- Forms the back, both flanks and the front's side borders of a robot's electronics cabinet, IP54, outdoors.
- Datum: the outer back face, its middle and the underside of the floor, 1.2 below this part's own edge. Outside 300 wide, 400 high with floor and roof.
- Floor and roof: 1.2 mm mild steel, joined for good at 0 and 400, each with its own front border across the middle 267 mm.
- Door: a pan whose rim stands 181 from the back. Its gasket's face lies at 193.8, its line 130.6 either side of the middle, and it seals when squeezed 1.5 mm. Hinges sit at the right border.
- Back: ten 12 mm sockets, a bought router (two M4, 60 either side, height 317) and four M4 standoffs for about 2.4 kg of electronics.
- Left flank: two 22 mm buttons, 91 from the back, heights 275 and 335.
- 20 a year.

Every seam is a possible leak, so I bend back, flanks and front borders from one sheet. Only the joints to floor and roof remain to be welded, besides two hinge lugs that pierce nothing. DC01 at 1.2 mm matches floor and roof, and folds without cracking. Bare, it would rust outdoors, so the cabinet is painted after welding.

The flanks are 178 mm deep, 3 mm short of the door's rim. Each front edge turns in by 20 mm and then forward again as a collar of 17.3 mm. The collar ends at 195.3 mm, so it presses 1.5 mm into the gasket. Rain that gets past the door's rim runs down outside the collar and not into the box. The double fold also stiffens the edge that carries the hinges.

That makes six bends. Collars and borders come first and the flanks last, while the press can still reach them. At top and bottom the folds are cut back by about 20 mm, where floor and roof bring their own.

All holes are laser cut in the flat: 12.3 mm for the sockets, 22.4 mm for the buttons.

The model, in OpenSCAD:

```openscad
// Cabinet shell.

$fn = 96;

DECK_Z = 345;
SOCKET_D = 22;
RAIL = 20;
RAIL_TOP = DECK_Z + RAIL;
CAB_X = 124;
CAB_DEEP = 178;
CAB_W = 300;
CAB_H = 400;
CAB_T = 1.2;
CAB_R = 1.5;
CAB_LIP = 20;
DOOR_GAP = 3;
DOOR_DEEP = 19;
GASKET_T = 5;
GASKET_SQUEEZE = 1.5;
COLLAR = DOOR_GAP + DOOR_DEEP - CAB_T - GASKET_T + GASKET_SQUEEZE;
LOW_SOCKETS = [for (y = [-12:26:118]) [y, RAIL_TOP + 30]];  // camera, valve, pump, lift, reach, draw-wire
HIGH_SOCKETS = [for (z = [715, 685, 655, 625]) [118, z]];  // dish, whip, level sensor, router
BUTTONS = [[215, 700], [215, 640]];  // stop and reset, on the left flank
PLATE_STUDS = [for (y = [-118, 88], z = [420, 732]) [y, z]];
ROUTER_Z = 682;
ROUTER_SCREW_Y = 60;
SIDES = [-1, 1];
END_LIP = CAB_W / 2 - CAB_LIP + CAB_T + CAB_R + 1;
eps = 0.01;

// A box between limits.
module block(xs, ys, zs) {
    translate([xs[0], ys[0], zs[0]])
        cube([xs[1] - xs[0], ys[1] - ys[0], zs[1] - zs[0]]);
}

// The area within the outer skin, running on past the open front.
module outline() {
    edge = CAB_W / 2 - CAB_LIP + CAB_T;
    offset(r = -CAB_R) offset(delta = CAB_R)
        offset(r = CAB_R + CAB_T) offset(delta = -CAB_R - CAB_T)
            union() {
                translate([0, -CAB_W / 2]) square([CAB_DEEP, CAB_W]);
                translate([CAB_DEEP / 2, -edge]) square([CAB_DEEP / 2 + COLLAR + 10, 2 * edge]);
            }
}

// The section of the folded sheet.
module folded() {
    intersection() {
        difference() {
            outline();
            offset(r = -CAB_T) outline();
        }
        translate([-1, -CAB_W / 2 - 1]) square([CAB_DEEP + COLLAR + 1, CAB_W + 2]);
    }
}

// Holes through the back at places (y, z).
module back_holes(d, places) {
    for (p = places)
        translate([-eps, p[0], p[1] - RAIL_TOP])
            rotate([0, 90, 0])
                cylinder(d = d, h = CAB_T + 2 * eps);
}

difference() {
    translate([0, 0, CAB_T])
        linear_extrude(CAB_H - 2 * CAB_T)
            folded();

    // here the collars of floor and roof take over
    for (zs = [[0, CAB_LIP + 0.25], [CAB_H - CAB_LIP - 0.25, CAB_H]])
        block([CAB_DEEP / 2, CAB_DEEP + COLLAR + 1], [-END_LIP - 0.5, END_LIP + 0.5], zs);

    back_holes(12.3, concat(LOW_SOCKETS, HIGH_SOCKETS));
    back_holes(7.1, PLATE_STUDS);
    back_holes(4.5, [for (s = SIDES) [s * ROUTER_SCREW_Y, ROUTER_Z]]);

    for (b = BUTTONS)
        translate([b[0] - CAB_X, CAB_W / 2 - CAB_T - eps, b[1] - RAIL_TOP])
            rotate([-90, 0, 0])
                cylinder(d = SOCKET_D + 0.4, h = CAB_T + 2 * eps);
}
```
